A small planetary gearhead turns a robot's forearm through one open gear pair, and this is the driving gear. The driven gear has 80 teeth of module 1.5 and a 20 degree pressure angle; the centre distance is 85.5 mm, and the gearhead can be shifted 0.2 mm to set the mesh. Measured from the gearhead's output face, the driven teeth lie between 1 and 13 mm ahead. That face is 40 mm in diameter, with a 14 mm centring recess 5 mm deep and six M4 threads, 8 mm deep, on a 30 mm circle. The room round the gear is 60 mm in diameter and 23 mm long. It passes 17 N m steadily, 29 N m at peak and 56 N m in an emergency stop, in grease. The robot is built 3,000 times a year.

The centre distance gives the tooth count: 2 × 85.5 / 1.5 − 80 = 34. The teeth are 14 mm wide, so they cover the driven gear by 1 mm at each end.

The gear is turned from 42CrMo4 bought already tempered, then finish-hobbed. No hardening follows, so nothing distorts and no gear grinding is needed. At 17 N m the tooth force is 17 / 0.0255 = 670 N, and the flank pressure is an estimated 520 MPa, which tempered steel bears. Each tooth is cut 0.03 mm thin for play.

A spigot, 13.98 mm in diameter and 4 mm long, centres it in the recess. Six M4 screws of class 12.9 drive it by friction, on faces wiped free of grease before they are joined: 6 × 6 kN × 0.15 × 15 mm = 81 N m, above the 56 N m of an emergency stop, so it needs no key. Their heads are sunk 4.5 mm, which keeps the front flat.

CAD program (build123d, mm):

```python
"""Roll pinion. The gearhead's output face lies at z = 14, and +z points away from the gearhead."""

import math
from collections import namedtuple
from build123d import *

CENTRE = (0, 0)
DRAFT = 1.5
LEAD = 0.5
TAP_DRILL = {3: 2.5, 4: 3.3, 5: 4.2, 6: 5.0, 8: 6.8, 10: 8.5, 12: 10.2}
CLEAR = {3: 3.4, 4: 4.5, 5: 5.5, 6: 6.6, 8: 9, 10: 11, 12: 13.5}
COUNTERBORE = {3: 6, 4: 7.5, 5: 9.5, 6: 11, 8: 14}
WAYS = {"+X": (1, 0, 0), "-X": (-1, 0, 0), "+Y": (0, 1, 0), "-Y": (0, -1, 0), "+Z": (0, 0, 1), "-Z": (0, 0, -1)}


def spot(side, level, u=0, v=0):
    return Vector({"X": (level, u, v), "Y": (u, level, v), "Z": (u, v, level)}[side[-1]])


def polar(r, angle, at=CENTRE):
    return at[0] + r * math.cos(math.radians(angle)), at[1] + r * math.sin(math.radians(angle))


def ring(d, count, start=0, at=CENTRE):
    return [polar(d / 2, start + k * 360 / count, at) for k in range(count)]


def disc(d, at=CENTRE):
    return [(*at, d / 2)]


def inset(rim, by):
    return [(u, v, r - by) for u, v, r in rim]


def arcs(rim):
    """Start, middle and end of the arc that each circle gives to the rim."""
    normals = [math.degrees(math.atan2(b[1] - a[1], b[0] - a[0]) - math.acos((a[2] - b[2]) / math.dist(a[:2], b[:2])))
               for a, b in zip(rim, rim[1:] + rim[:1])]
    out = []
    for (u, v, r), first, last in zip(rim, normals[-1:] + normals, normals):
        sweep = (last - first) % 360 if r > 0 else -((first - last) % 360)
        out.append([polar(r, first + sweep * k / 2, (u, v)) for k in range(3)])
    return out


def outline(rim, side="Z", level=0):
    if len(rim) == 1:
        seam = spot(side, 0, *polar(1, 0))
        return Wire.make_circle(rim[0][2], Plane(spot(side, level, *rim[0][:2]), seam, spot(side, 1)))
    bows = [[spot(side, level, *p) for p in arc] for arc in arcs(rim)]
    return Wire([edge for a, b in zip(bows, bows[1:] + bows[:1])
                 for edge in (Edge.make_three_point_arc(*a), Edge.make_line(a[2], b[0]))])


def seat(side, level, at=CENTRE, turn=0):
    """A place on a face: z points to that side, x lies at the angle turn from u toward v."""
    return Plane(spot(side, level, *at), spot(side, 0, *polar(1, turn)), WAYS[side]).location


def seats(side, level, spots):
    return [seat(side, level, at) for at in spots]


def slab(rim, axis, start, end, draft=DRAFT, edge=0):
    """The rim drawn from start to end, narrowing by the draft, with its far edge rounded."""
    if draft:
        far = inset(rim, abs(end - start) * math.tan(math.radians(draft)))
        solid = Solid.make_loft([outline(rim, axis, start), outline(far, axis, end)], ruled=True)
    else:
        solid = Solid.extrude(Face(outline(rim, axis, start)), spot(axis, end - start))
    if edge:
        top = max(solid.faces(), key=lambda f: f.center().dot(spot(axis, end - start)))
        solid = solid.fillet(edge, top.edges())
    return solid


Cut = namedtuple("Cut", "kind name side level shape d depth extra", defaults=(0, 0, 0))


def drilled(name, side, level, spots, d, depth):
    return Cut("drill", name, side, level, spots, d, depth)


def sunk(name, side, level, spots, d, depth):
    return Cut("sink", name, side, level, spots, d, depth)


def cut_profile(cut):
    """Radius and height along the wall of a round feature."""
    r, point = cut.d / 2, math.tan(math.radians(20))
    if cut.kind == "seat":
        return [(0, 0), (r + LEAD, 0), (r, -LEAD), (r, -cut.depth), (0, -cut.depth)]
    if cut.kind == "ramp":
        return [(0, 0), (r + cut.depth * math.tan(math.radians(cut.extra)), 0), (r, -cut.depth), (0, -cut.depth)]
    if cut.kind == "spigot":
        return [(r, 0), (cut.extra / 2, 0), (cut.extra / 2, -cut.depth), (r, -cut.depth)]
    if cut.kind == "groove":
        return [(r + way * cut.extra / 2, z) for way, z in ((-1, 0), (1, 0), (1, -cut.depth), (-1, -cut.depth))]
    wall = [(0, 1), (r, 1), (r, -cut.depth)]
    if cut.kind in ("tap", "ream"):
        core = TAP_DRILL[cut.d] / 2 if cut.kind == "tap" else r - 0.1
        return [*wall, (core, -cut.depth), (core, -cut.extra), (0, -cut.extra - core * point)]
    return [*wall, (0, -cut.depth - r * {"drill": point, "cone": math.tan(math.radians(31))}.get(cut.kind, 0))]


def machine(cuts):
    """Cuts the features from the part that is being built."""
    for cut in cuts:
        out = sum(WAYS[cut.side])
        if cut.kind in ("face", "pocket", "keyseat"):
            end = cut.level + out * cut.depth * (1 if cut.kind == "face" else -1)
            add(slab(cut.shape, cut.side, cut.level, end, 0), mode=Mode.SUBTRACT, clean=False)
        else:
            tool = Solid.revolve(Face(Wire.make_polygon([(r, 0, z) for r, z in cut_profile(cut)])), 360, Axis.Z)
            with Locations(*seats(cut.side, cut.level, cut.shape)):
                add(tool, mode=Mode.SUBTRACT, clean=False)


Round = namedtuple("Round", "start outside inside lead toe cone", defaults=((), LEAD, 0, None))
BACKLASH, FINE = 0.08, 0.02  # taken off each tooth's thickness: the default in mm, and the amount for each mm of module where the mesh can be set
Teeth = namedtuple("Teeth", "module count start end backlash", defaults=(BACKLASH,))


def flank(shape, inside=False):
    """Radius and height along the outside or the bore of a turned piece, with its edges chamfered."""
    steps, way, points, z = shape.inside if inside else shape.outside, -1 if inside else 1, [], shape.start
    sizes = [way * d for d, _ in steps]
    for k, (d, end) in enumerate(steps):
        r, lead = d / 2, shape.lead
        low, high = ((d >= 10 or not inside) and way * d - max(others, default=-1000) > 3 * lead for others in (sizes[:k], sizes[k + 1:]))
        points += [(r - way * lead, z), (r, z + lead)] if low else [(r, z)]
        if not inside and shape.cone and k == shape.cone[0]:
            points += [(r, end - shape.cone[1]), (r - shape.cone[2] / 2, end)]
        else:
            points += [(r, end - lead), (r - way * lead, end)] if high else [(r, end)]
        z = end
    if shape.toe and not inside:
        points[:3] = [(shape.toe / 2, shape.start)]
    return points or [(0, shape.start), (0, shape.outside[-1][1])]


def half_section(shape):
    with BuildSketch(Plane.XZ) as sketch:
        Polygon(*flank(shape), *flank(shape, True)[::-1], align=None)
    return sketch.sketch


def involute(module, count, backlash, shift=0, steps=9):
    """Radius and half angle of a tooth from root to tip, 20 degree pressure angle."""
    pitch, angle = module * count / 2, math.radians(20)
    base, root = pitch * math.cos(angle), pitch + (shift - 1.25) * module
    half = (module * (math.pi / 2 + 2 * shift * math.tan(angle)) - backlash) / (2 * pitch) + math.tan(angle) - angle
    rolls = [(r, math.acos(min(base / r, 1))) for r in (root + k * 2.25 * module / steps for k in range(steps + 1))]
    return [(r, math.degrees(half - math.tan(a) + a)) for r, a in rolls]


def gear_face(teeth):
    tooth, flanks = involute(teeth.module, teeth.count, teeth.backlash), []
    for k in range(teeth.count):
        for way in (-1, 1):
            flanks.append([Vector(*polar(r, k * 360 / teeth.count + way * a), teeth.start) for r, a in tooth[::-way]])
    return Face(Wire([edge for a, b in zip(flanks, flanks[1:] + flanks[:1]) for edge in (Edge.make_spline(a), Edge.make_line(a[-1], b[0]))]))


def hob(teeth):
    """Cuts the tooth gaps from the part that is being built."""
    gaps = Face(outline(disc(teeth.module * (teeth.count + 3)), "Z", teeth.start), [gear_face(teeth).outer_wire()])
    extrude(gaps, teeth.end - teeth.start, dir=(0, 0, 1), mode=Mode.SUBTRACT)


ROLL_MODULE = 1.5
ROLL_PINION_TEETH = 34
GEARHEAD_FACE = 14
GEARHEAD_RECESS = 14
PINION_HOLES = ring(30, 6)
ROLL_PINION_CUT = Teeth(ROLL_MODULE, ROLL_PINION_TEETH, GEARHEAD_FACE, 28, FINE * ROLL_MODULE)
ROLL_PINION = Round(GEARHEAD_FACE - 4, [(GEARHEAD_RECESS - 0.02, GEARHEAD_FACE), (ROLL_MODULE * (ROLL_PINION_TEETH + 2), ROLL_PINION_CUT.end)])
PINION_HEAD = ROLL_PINION_CUT.end - 4.5
ROLL_PINION_CUTS = [sunk("screw heads", "+Z", ROLL_PINION_CUT.end, PINION_HOLES, COUNTERBORE[4], 4.5), drilled("screws", "+Z", PINION_HEAD, PINION_HOLES, CLEAR[4], 10.5)]
shape = ROLL_PINION
teeth = ROLL_PINION_CUT
cuts = ROLL_PINION_CUTS
keyway = None

with BuildPart() as part:
    revolve(half_section(shape), Axis.Z)
    if teeth:
        hob(teeth)
    if keyway:
        width, radius, start, end = keyway
        with Locations((0, 0, start)):
            Box(radius, width, end - start, align=(Align.MIN, Align.CENTER, Align.MIN), mode=Mode.SUBTRACT)
    machine(cuts)

result = part.part
```
